A jib crane's boom stands on a hollow aluminium post that swings about a vertical pin. This piece closes the post's foot and holds the lower bearing. Datum: swing axis and the post's underside.

- Post: 100 square, centred on the axis, with four M12 threads, 34 deep, at ±36 / ±36.
- Bearing: a flanged bush, pressed in from below on the axis. Its seat is 48 in diameter and its body 29 long; its flange is 64 across and 4 thick.
- A fixed steel plate lies 34 below the post. Only the bush's flange may touch it.
- Loads: 25 kN sideways from the pin, and 4.7 kN of weight through the flange.
- Indoors, with dust; swung by hand.
- 120 a year.

The room under the post is 34 and the bush's flange takes 4, which leaves a block 30 thick. At 100 x 100 it matches the post, so I saw it from 6061-T6 flat bar and only bore and drill it. A casting would need the same boring.

The 48 seat goes right through, with a chamfer to start the bush. Over 29 mm it sees 25,000 / (48 x 29) = 18 MPa.

Four 13.5 holes take the M12 screws. Their heads are 12 high and must not meet the fixed plate, so they sit in 20 mm counterbores, 13 deep. That leaves 17 under each head, and about 17 between counterbore and bush seat. Should the joint slip, each screw carries a quarter of 25 kN, or 74 MPa of shear in its thread. Black powder coating protects the block. The bush seat, the face against the post and the counterbores are masked and stay bare, because a coat there would spoil the press fit and let the screws slacken.

CAD program (FreeCAD, mm):

```python
"""Lower pivot block, drawn upside down: z = 0 is the face against the post, and z runs down toward the fixed plate."""

import FreeCAD as App
import Part
from FreeCAD import Vector

UP = Vector(0, 0, 1)
CLEAR = {3: 3.4, 4: 4.5, 5: 5.5, 6: 6.6, 8: 9, 10: 11, 12: 13.5}
LEAD_IN = 0.8


def corners(x, y, centre=(0, 0)):
    return [(centre[0] + i * x, centre[1] + j * y) for i in (-1, 1) for j in (-1, 1)]


BOOM_W = 100
BLOCK_T = 30
UPRIGHT_PORTS = corners(36, 36)
BUSH_SEAT = 48
KEY_HOLE = 20
BLOCK_SINK = 13


def bore(d, z0, z1, spots=((0, 0),)):
    return [Part.makeCylinder(d / 2, z1 - z0, Vector(x, y, z0)) for x, y in spots]


def lead_in(d, z, way=UP):
    """A chamfer at the mouth of a bore, in a face that looks along way."""
    return Part.makeCone(d / 2 + LEAD_IN, d / 2 - 1, LEAD_IN + 1, Vector(0, 0, z), way * -1)


def block_holes():
    holes = bore(BUSH_SEAT, 0, BLOCK_T)
    holes.append(lead_in(BUSH_SEAT, BLOCK_T))
    holes += bore(CLEAR[12], 0, BLOCK_T, UPRIGHT_PORTS)
    holes += bore(KEY_HOLE, BLOCK_T - BLOCK_SINK, BLOCK_T, UPRIGHT_PORTS)
    return holes


pivot = Part.makeBox(BOOM_W, BOOM_W, BLOCK_T, Vector(-BOOM_W / 2, -BOOM_W / 2, 0))
for hole in block_holes():
    pivot = pivot.cut(hole)

result = pivot.removeSplitter()
Part.show(result)
```
